An electric motor on a drone is held in its thin nylon housing by a plate, of which 60 are needed a year. About the motor's axis, the motor's base is 42 mm across with four M3 threads on a 25 mm circle, at 0, 90, 180 and 270 degrees; the housing has a 56 mm bore with a 53.2 mm shoulder behind the plate, and four M2.5 screws come radially inward at 45 degrees to those threads, 2.5 mm ahead of the shoulder. The motor group weighs 0.36 kg with its centre 40 mm ahead and sees 15 g in a landing, the propeller pulls with about 58 N and turns with 2.1 N m, the motor runs hot, and its cooling air and three 4.2 mm leads must get past the plate.

Air and leads must pass, so the plate is a spider: a 34 mm hub with four arms 8 mm wide, reaching a 55.8 mm circle. That leaves 0.1 mm all round in the housing's bore.

It is milled from aluminium 6061-T6 in two set-ups. The metal takes small threads in its edge and does not creep next to a hot motor, as a plastic plate would.

The arms lie at 45 degrees to the motor's holes, so each arm end meets a housing screw and the hub keeps a full rim round the 3.4 mm holes. The thickness is 5 mm, which gives the M2.5 threads 1.25 mm of metal on each side. The threads are 6 mm deep.

In a landing, 53 N at 40 mm and the propeller's pull put about 41 N on the most loaded arm. Over 11 mm that is 450 N mm on a section of 33 mm³, or 14 MPa. Fillets of 3.5 mm join arms and hub. The centre has a 10 mm bore.

CAD program (OpenSCAD, mm):

```openscad
// Firewall. A spider: air and the motor's leads pass between its arms, and flush screws hold their ends. Motor face: four M3 on a 25 mm circle.

$fn = 192;

GLUE = 0.1;  // clearance all round in the housing's bore; the plate is screwed, not glued
NACELLE_R = 31;
FIREWALL_T = 5;
FIREWALL_HUB = 34;
FIREWALL_ARM = 8;
FIREWALL_BORE = 10;
FIREWALL_SEAT = 3;
FIREWALL_R = NACELLE_R - FIREWALL_SEAT - GLUE;
FIREWALL_FILLET = 3.5;
FIREWALL_THREAD = 6;
MOTOR_PCD = 25;

FAR = 200;
ARM_ANGLES = [45, 135, 225, 315];
MOTOR_HOLES = [for (p = [[1, 0], [0, 1], [-1, 0], [0, -1]]) MOTOR_PCD / 2 * p];
eps = 0.01;

// A round bar along x, from one distance to another.
module rod(d, start, end) {
    translate([start, 0, 0])
        rotate([0, 90, 0])
            cylinder(d = d, h = end - start);
}

module firewall_outline() {
    offset(r = -FIREWALL_FILLET) offset(delta = FIREWALL_FILLET) {
        intersection() {
            union() {
                for (angle = [ARM_ANGLES[0], ARM_ANGLES[1]])
                    rotate(angle) square([FAR, FIREWALL_ARM], center = true);
            }
            circle(r = FIREWALL_R);
        }
        circle(d = FIREWALL_HUB);
    }
}

module firewall() {
    difference() {
        linear_extrude(height = FIREWALL_T)
            difference() {
                firewall_outline();
                circle(d = FIREWALL_BORE);
                for (p = MOTOR_HOLES)
                    translate(p) circle(d = 3.4);
            }
        for (angle = ARM_ANGLES)
            translate([0, 0, FIREWALL_T / 2]) rotate([0, 0, angle]) {
                rod(2.5, FIREWALL_R - FIREWALL_THREAD, FIREWALL_R + 1);  // M2.5
                rod(2.05, FIREWALL_R - FIREWALL_THREAD - 2, FIREWALL_R - FIREWALL_THREAD + eps);
            }
    }
}

firewall();
```
